Clean air has to get from the side of a dust bin to the top of a blower, under the deck of a robot. Please design the duct.

Datum: the blower's axis, at the deck's flat underside. The blower's top face lies 25 mm below the deck and has an inlet of 26 mm diameter, with a ring of soft foam round it, 3 mm thick and 30 mm inside. The bin's side wall stands 36.4 mm from the axis. Its port is 46 mm long and 11.5 mm high, from 20.5 mm on one side of the axis to 25.5 mm on the other, and 7.5 to 19 mm below the deck. The bin slides along this wall when it is pulled out.

Suction reaches 4,000 Pa, and any leak costs cleaning power. The deck is moulded, so you may ask for features on it. The duct is fitted from below, with the deck upside down. 50,000 a year.

The deck is already there, so I let it be the roof. The duct becomes an open tray that a mould can form straight up, and only the mouth needs a side core.

In plan it is a funnel: 56 mm wide at the bin, closing to a round end of 22 mm radius over the blower. The mouth has the bin port's size, 46 × 11.5 mm = 529 mm², and the blower's inlet has 531 mm², so nothing in between is a throttle. The floor has a 30 mm hole above the inlet.

Walls and floor are 1.8 mm of ABS. Suction pushes the floor up with about 7 N. The two screw bosses, which end on the floor, take most of that, so it adds little to the seal at the deck: the rim's foam seals by the squeeze that the bosses set, from 1.5 to 1 mm.

The wall at the mouth stops about 2 mm short of the bin, which leaves room for a foam seal that the bin can slide along. Two screws go up through the floor into bosses that hang from the deck inside the duct, so there are no ears outside.

The model, in build123d:

```python
"""Fan duct, in the robot's coordinates: z runs up from the ground, the deck's underside lies at z = 70, the blower's axis stands at FAN and the bin lies toward -y."""

import math
from build123d import *

DRAFT = 0.7


def polar(radius, angle, centre=(0, 0)):
    return centre[0] + radius * math.cos(math.radians(angle)), centre[1] + radius * math.sin(math.radians(angle))


def heading(a, b):
    return math.degrees(math.atan2(b[1] - a[1], b[0] - a[0]))


LARGE = 2.9
SMALL = 2.2
CLEAR = {LARGE: 3.2, SMALL: 2.5}
BLEND = 1
SIDE_PORT = (48, 94, 51, 62.5)                # x from, x to, z from, z to
FAN = (68.5, 112.2)
DUCT_FLOOR, DUCT_TOP, DUCT_MOUTH, DUCT_SCREWS = 47.1, 69, 77.6, [(53, 88), (89, 88)]
ADD = Mode.ADD
CUT = Mode.SUBTRACT
SIDE = Plane(origin=(0, 0, 0), x_dir=(1, 0, 0), z_dir=(0, -1, 0))  # sketch x, y = x, z; heights along -y


def rect(x0, x1, y0, y1, r=0):
    with BuildSketch(mode=Mode.PRIVATE) as s:
        with Locations(((x0 + x1) / 2, (y0 + y1) / 2)):
            RectangleRounded(abs(x1 - x0), abs(y1 - y0), r) if r else Rectangle(abs(x1 - x0), abs(y1 - y0))
    return s.sketch


def discs(points, d):
    with BuildSketch(mode=Mode.PRIVATE) as s:
        with Locations(*points):
            Circle(d / 2)
    return s.sketch


def wrap(circles, grow=0):
    """The outline of a band stretched round circles (centre, radius), listed anticlockwise."""
    circles = [(c, r + grow) for c, r in circles]
    pairs = list(zip(circles, circles[1:] + circles[:1]))
    ways = [heading(a, b) - math.degrees(math.acos((ra - rb) / math.dist(a, b))) for (a, ra), (b, rb) in pairs]
    edges = []
    for k, ((a, ra), (b, rb)) in enumerate(pairs):
        before, way = ways[k - 1], ways[k]
        edges += [Edge.make_three_point_arc(polar(ra, before, a), polar(ra, before + (way - before) % 360 / 2, a), polar(ra, way, a)),
                  Edge.make_line(polar(ra, way, a), polar(rb, way, b))]
    return Sketch([Face(Wire(edges))])


def pad(sketch, z0, z1, draft=DRAFT, mode=ADD, on=Plane.XY):
    """Extrudes a sketch that has its full size at height z0 and narrows by the draft toward z1."""
    solids = []
    for face in sketch.faces():
        face = on.offset(z0) * face
        way = on.z_dir * (z1 - z0)
        if face.normal_at().dot(way) < 0:
            face = -face
        solids.append(Solid.extrude_taper(face, way, draft) if draft else Solid.extrude(face, way))
    add(solids, mode=mode)


def window(sketch, z0, z1, on=Plane.XY):
    pad(sketch, z0, z1, 0, CUT, on)


def holes(points, d, z0, z1, on=Plane.XY):
    window(discs(points, d), z0, z1, on)


def level(shape, z, on=Plane.XY):
    """The edges that lie at the height z."""
    return shape.edges().filter_by(lambda edge: all(abs(on.to_local_coords(edge @ u).Z - z) < 0.001 for u in (0, 0.3, 0.7)))


def hollow(sketch, z0, z1, radius=BLEND, draft=DRAFT, on=Plane.XY):
    """A pocket whose floor is rounded into its walls."""
    with BuildPart(mode=Mode.PRIVATE) as room:
        pad(sketch, z0, z1, draft, on=on)
        fillet(level(room, z1, on), radius)
    add(room.part, mode=CUT)


def duct_plan(inset):
    return wrap([((SIDE_PORT[0] - 1, DUCT_MOUTH + 4), 4), ((SIDE_PORT[1] + 1, DUCT_MOUTH + 4), 4), (FAN, 22)], -inset)


with BuildPart() as p:
    pad(duct_plan(0), DUCT_TOP, DUCT_FLOOR)
    hollow(duct_plan(1.8), DUCT_TOP, DUCT_FLOOR + 1.8)
    holes([FAN], 30, DUCT_FLOOR, DUCT_FLOOR + 1.8)
    holes(DUCT_SCREWS, CLEAR[SMALL], DUCT_FLOOR, DUCT_FLOOR + 1.8)
    window(rect(*SIDE_PORT, 2), -DUCT_MOUTH + 1, -DUCT_MOUTH - 3, SIDE)

result = p.part
```
